- Six winding leads pass from a motor's interior up into its terminal box. This part holds them apart and off the edges of a cast aluminium window.
- Leads: 3.0 mm diameter, silicone covered, with 10 mm wide ring lugs already crimped on.
- Window: 6.5 x 44 mm at the top, with corners of 2 mm radius, narrowing downward by 3° a side. Its flat upper face is 88 mm above the shaft axis.
- Wall underside: an arch of 83.2 mm radius about the shaft axis, so the wall is 4.8 mm thick in the middle and 7.7 mm at the window's ends.
- Room: the box wall stands 4.7 mm from the window's long centre line, on one side. Below, stay 80 mm or more from the shaft axis, because the leads bend there over the coil end.
- Pressed in from above, with the leads in place. Box and motor are one enclosure, so no seal is needed.
- Winding insulation nearby is class F, 155 °C. 30,000 a year.

The lugs are 10 mm wide and can't be threaded through a hole that grips a 3 mm lead. Each of the six holes therefore has a 1.2 mm slit to one long side, and the lead is pressed in sideways. Once the grommet is in the window, the casting closes the slits. The holes are 2.9 mm across, for a light grip, and 7 mm apart, which leaves 4.1 mm of rubber between leads.

Silicone stands the heat beside the winding and is soft enough to press in. The body is 0.4 mm oversize on each side and follows the window's 3° taper, so it is squeezed evenly.

A 2 mm head, 9 x 46.5 mm, rests on the flat face and just clears the box wall. Under the casting a bead catches all round. It is arched like the wall and only 2 mm thick, so it ends 81 mm from the shaft axis and leaves the leads room to bend.

It is compression moulded, and the flexible bead strips out of the cavity.

The part in FreeCAD (millimetres):

```python
"""Grommet. Z = 0 is the window's flat upper face, 88 mm above the shaft axis, which runs along X."""

import math

import FreeCAD as App
import Part
from FreeCAD import Vector

BOTH = (-1, 1)
WINDOW_Z = 88
WINDOW_L = 6.5
WINDOW_W = 44
WINDOW_H = 8.3
STUD_PITCH = 23
STUDS = [(i * STUD_PITCH, j * STUD_PITCH / 2) for j in BOTH for i in (-1, 0, 1)]
LEAD_D = 3
LEAD_PITCH, LEAD_GRIP, GROMMET_HEAD, GROMMET_SLIT, BEAD_R = 7, 0.1, 2, 1.2, 83


def pad(w, h, r, z):
    """Wire of a rounded rectangle, centred on the Z axis."""
    x, y = w / 2, h / 2
    k = r * (1 - math.sqrt(0.5))
    return Part.Wire([
        Part.LineSegment(Vector(r - x, -y, z), Vector(x - r, -y, z)).toShape(),
        Part.Arc(Vector(x - r, -y, z), Vector(x - k, k - y, z), Vector(x, r - y, z)).toShape(),
        Part.LineSegment(Vector(x, r - y, z), Vector(x, y - r, z)).toShape(),
        Part.Arc(Vector(x, y - r, z), Vector(x - k, y - k, z), Vector(x - r, y, z)).toShape(),
        Part.LineSegment(Vector(x - r, y, z), Vector(r - x, y, z)).toShape(),
        Part.Arc(Vector(r - x, y, z), Vector(k - x, y - k, z), Vector(-x, y - r, z)).toShape(),
        Part.LineSegment(Vector(-x, y - r, z), Vector(-x, r - y, z)).toShape(),
        Part.Arc(Vector(-x, r - y, z), Vector(k - x, k - y, z), Vector(r - x, -y, z)).toShape(),
    ])


def tapered_pad(w, h, r, z, taper):
    """Rounded block from the XY plane to z, narrowing on the way."""
    inset = abs(z) * math.tan(math.radians(taper))
    end = pad(w - 2 * inset, h - 2 * inset, r - inset, z)
    return Part.makeLoft([pad(w, h, r, 0), end], True, True)


def arch(r):
    """Cylinder across the window, with its seam at the bottom, clear of the part."""
    s = Part.makeCylinder(r, 2 * WINDOW_L)
    s.Placement = App.Placement(Vector(-WINDOW_L, 0, -WINDOW_Z), App.Rotation(Vector(0, 1, 0), 90))
    return s


depth = WINDOW_H + 2 * GROMMET_HEAD

# The bead catches under the wall, and is arched like it to leave the leads room for their bend
bead = Part.Face(pad(WINDOW_L + 1.5, WINDOW_W + 1.5, 2.7, -depth)).extrude(Vector(0, 0, depth))
bead = bead.common(arch(BEAD_R))
neck = tapered_pad(WINDOW_L + 0.8, WINDOW_W + 0.8, 2.4, -depth, 3)
body = bead.fuse(neck).cut(arch(BEAD_R - GROMMET_HEAD)).removeSplitter()
below = Part.Vertex(0, 0, -depth)
underside = min(body.Faces, key=lambda f: f.distToShape(below)[0])
body = body.makeChamfer(1, underside.Edges)
head = tapered_pad(WINDOW_L + 2.5, WINDOW_W + 2.5, 3, GROMMET_HEAD, 3)
body = body.fuse(head).removeSplitter()

# the leads, with their lugs on, are pressed in through the slits
for i in range(len(STUDS)):
    y = (i - (len(STUDS) - 1) / 2) * LEAD_PITCH
    hole = Part.makeCylinder((LEAD_D - LEAD_GRIP) / 2, GROMMET_HEAD + depth, Vector(0, y, -depth))
    slit = Part.makeBox(WINDOW_L, GROMMET_SLIT, GROMMET_HEAD + depth, Vector(0, y - GROMMET_SLIT / 2, -depth))
    body = body.cut(hole.fuse(slit))

result = body.removeSplitter()
Part.show(result)
```
